Ten times a year we build a telescope rocker whose two upright sides must stay square to each other; this low wall ties them together at the rear. It stands on the floor board, between 162 and 180 mm behind the altitude axis, which is 444 mm above the floor. The sides' inner faces are 488 mm apart. Each has a housing 8 mm deep and 18.2 mm wide, which runs 36 mm up from the floor and ends in round corners of 4.5 mm radius. The tail of the telescope's box swings over the wall at 424 mm radius about the altitude axis and must clear it by at least 5 mm. A shove on the tube puts up to 115 N sideways on the rocker. It lives outdoors in dew.

The swinging tail limits the height. At the wall's inner edge, 162 mm back, a clearance of 5 mm would allow about 46 mm of height. I take 40 mm, which leaves 11 mm and still gives the tongues a useful height to glue into the sides.

It is a strip of 18 mm birch plywood, routed and painted. The body is 488 mm long, exactly the gap between the sides, so its end faces set their distance. From each end an 8 mm tongue enters the side's housing, which makes 504 mm overall.

The tongues are only 27 mm high. They stop below the housing's round corners, so nothing there has to be squared by hand. The full-height shoulder above them covers the housing's end at 36 mm, and no gap shows. The corner between tongue and shoulder keeps the router's 4.5 mm radius.

The model, in CadQuery:

```python
"""Rear wall, lying flat: y = 0 is its foot on the floor, z = 0 its face toward the altitude axis."""

import cadquery as cq

MID = 18
CORNER = 4.5
HOUSED, SHOULDER = 8, 13  # depth of a housing, and the shoulder that hides its end
ROCKER_IN = 244
REAR_WALL = (162, 40)

height = REAR_WALL[1]

wall = (
    cq.Workplane("XY")
    .box(2 * ROCKER_IN, height, MID, centered=(True, False, False))
    .union(
        cq.Workplane("XY").box(
            2 * (ROCKER_IN + HOUSED), height - SHOULDER, MID, centered=(True, False, False)
        )
    )
)

# the inner corners, where the tongues meet the shoulders
wall = wall.edges("|Z").edges("not (<X or >X)").edges("<Y").fillet(CORNER)

result = wall
```
